- Fixed half of the upright pivot at the base of a model's sampling arm. The arm turns 100° on it and stays where it is put.
- Datum: the rubbing face, level, under an 18 mm acetal disc 0.5 mm thick.
- Above turns the arm's turret, with a foot 18 mm square. It is tapped M5 from below, with a seat for a 6 mm screw shoulder. Its stop lug is 2.5 mm wide on a 5.5 mm radius, spans 50° between the centres of its round ends, and reaches 2 mm below the disc. With the arm stowed, the lug's middle points to +x, outward from the model; from there the turret turns 60° clockwise and 40° anticlockwise, seen from above.
- On the screw: 13.5 mm washers and springs, 3.5 mm high, then a head 10 mm across and 4.5 mm high. They pull with 500 N.
- The post is held in a nylon block 28 mm square, which reaches from 0.5 to 20 mm below the datum, in a pocket 18.3 mm square. An 8 mm hole from below admits a key.
- Load: 2.8 N m, about the axis or across it.
- Three a year.

The turret is tapped from below, so this piece is the hub, and screw, springs and washers go up into it. It is sawn from 18 mm square bar in 6061-T6 and milled from both ends.

The square matters: glued into a matching pocket, it can't turn under 2.8 N m. It leaves 4.85 mm of nylon on each side. At 15 mm long it leaves 5 mm below.

A 14 mm well takes the 13.5 mm washers. Its floor is 5 mm under the rubbing face. Springs and head need 8 mm of the 10 mm below that, so nothing protrudes.

The top face has a closed groove, 2.3 mm deep, for the turret's lug. At the stop the lug bears with 2.8 N m / 5.5 mm = 509 N on 2.5 x 2 mm, about 102 MPa, which rules out nylon here. Across the axis the joint tips only at 500 N x 9 mm = 4.5 N m. At 2.8 N m the push lies 2.8 N m / 500 N = 5.6 mm off centre, still within the disc's 9 mm, though the disc's far edge no longer bears. The post is anodised black.

CAD program (CadQuery, mm):

```python
"""Arm post. The azimuth pivot is upside down: the post is its hub, and screw and springs go in from below."""

import math
import cadquery as cq

LEAD, BORE_LEAD = 0.4, 0.3  # lead-in chamfers of pegs, and of machined bores
SNUG = 0.05  # play of a pin, journal or bonded end in a machined bore

# The sizes of the heavy friction pivot
HUB_D = 18
GRIP = 5  # from the hub's rubbing face to the floor of its well
WELL = 14
JOURNAL = 6  # the screw's shoulder
LUG_R = 5.5
LUG_W = 2.5

ARM_POST = HUB_D
ARM_POST_L = 15
AZIMUTH_RANGE = [-60, 40]
LUG_SPAN = 50
GROOVE_DEEP = 2.3
GROOVE_PLAY = 0.15
STOP_WAY = 0  # where the pivot's lug stands, seen from its hub
FLIP = cq.Plane(origin=(0, 0, 0), xDir=(1, 0, 0), normal=(0, 0, -1))


def journal_hole(depth, bore, grip, well):
    """The bore for a shoulder screw from the rubbing face, with a well for its head."""
    return (
        cq.Workplane("XZ")
        .polyline([
            (0, 0),
            (bore / 2, 0),
            (bore / 2, BORE_LEAD - grip),
            (bore / 2 + BORE_LEAD, -grip),
            (well / 2, -grip),
            (well / 2, -depth),
            (0, -depth),
        ])
        .close()
        .revolve(360, (0, 0, 0), (0, 1, 0))
    )


def polar(radius, angle):
    a = math.radians(angle)
    return radius * math.cos(a), radius * math.sin(a)


def arc_slot(plane, radius, start, span, wide):
    """The outline of a round-ended slot along an arc."""
    end, middle = start + span, start + span / 2
    inner, outer = radius - wide / 2, radius + wide / 2
    (sx, sy), (ex, ey) = polar(radius, start), polar(radius, end)
    (sdx, sdy), (edx, edy) = polar(wide / 2, start - 90), polar(wide / 2, end + 90)
    return (
        cq.Workplane(plane)
        .moveTo(*polar(inner, start))
        .threePointArc(polar(inner, middle), polar(inner, end))
        .threePointArc((ex + edx, ey + edy), polar(outer, end))
        .threePointArc(polar(outer, middle), polar(outer, start))
        .threePointArc((sx + sdx, sy + sdy), polar(inner, start))
        .close()
    )


low, high = AZIMUTH_RANGE
short = math.degrees(GROOVE_PLAY / LUG_R)
groove = arc_slot(
    FLIP,
    LUG_R,
    STOP_WAY - high - LUG_SPAN / 2 + short,
    high - low + LUG_SPAN - 2 * short,
    LUG_W + 2 * GROOVE_PLAY,
).extrude(GROOVE_DEEP)

post = (
    cq.Workplane("XY")
    .box(ARM_POST, ARM_POST, ARM_POST_L)
    .translate((0, 0, -ARM_POST_L / 2))
    .faces("<Z")
    .edges()
    .chamfer(LEAD)
    .cut(journal_hole(ARM_POST_L, JOURNAL + SNUG, GRIP, WELL))
    .cut(groove)
)

result = post
```
